In a fuse's striker, a live metal sleeve has to be held in line with a spring housing and kept insulated from it. The housing's rear face is the datum, flat from a 10 mm hole out to 12.4 mm. A ceramic guide tube, 5 mm outside and 3 mm inside, comes through that hole and ends 6 mm behind the datum, where it is cemented. The sleeve is 5 mm across; its front end lies 9 mm behind the datum and is pulled forward with 79 N.

A 2.5 mm rod slides forward out of the sleeve into the guide when the striker is released by heat. The surface path from sleeve to housing should be at least 15 mm. All this sits in a 16.5 mm bore full of sand, which must not get into the housing, at 150 °C and briefly 220 °C. We use 30,000 a year.

Steatite insulates at 220 °C and can be dry-pressed to shape, with no undercut, and fired.

The part is a plain cylinder, 12 mm across and 15 mm long, with a socket 5.2 mm across and 6 mm deep in each end. One takes the guide with 0.1 mm all round for cement, the other the sleeve. Both ends are alike, so it cannot go in the wrong way round. The 3 mm web between the sockets has a 3 mm bore, the same as the guide's, so the rod passes without a step.

At 12 mm across it covers the housing's 10 mm hole and shuts out the sand. The 0.3 mm chamfers leave a contact ring from 10 to 11.4 mm, 23 mm², so the pull makes only 3.4 MPa. Along the side and across the rear face, the surface path is about 18 mm. The way through the guide's socket is shorter, so the cement must fill that gap completely.

CAD program (FreeCAD, mm):

```python
"""Bush. Alike at both ends. It holds guide and sleeve in line, and insulates the sleeve from the housing.

Its middle is at z = 0; the end at z = 7.5 bears on the housing's rear face, and the sleeve enters from below.
"""

import FreeCAD as App
import Part
from FreeCAD import Vector

GUIDE_BORE = 3
BUSH_D, BUSH_L, BUSH_SOCKET_D, BUSH_SOCKET_L, BUSH_CHAMFER = 12, 15, 5.2, 6, 0.3

bush = Part.makeCylinder(BUSH_D / 2, BUSH_L, Vector(0, 0, -BUSH_L / 2))
bush = bush.cut(Part.makeCylinder(GUIDE_BORE / 2, BUSH_L, Vector(0, 0, -BUSH_L / 2)))
for z in (-BUSH_L / 2, BUSH_L / 2 - BUSH_SOCKET_L):
    bush = bush.cut(Part.makeCylinder(BUSH_SOCKET_D / 2, BUSH_SOCKET_L, Vector(0, 0, z)))
rims = [e for e in bush.Edges if abs(abs(e.CenterOfMass.z) - BUSH_L / 2) < 1e-4]
bush = bush.makeChamfer(BUSH_CHAMFER, rims)

result = bush
Part.show(result)
```
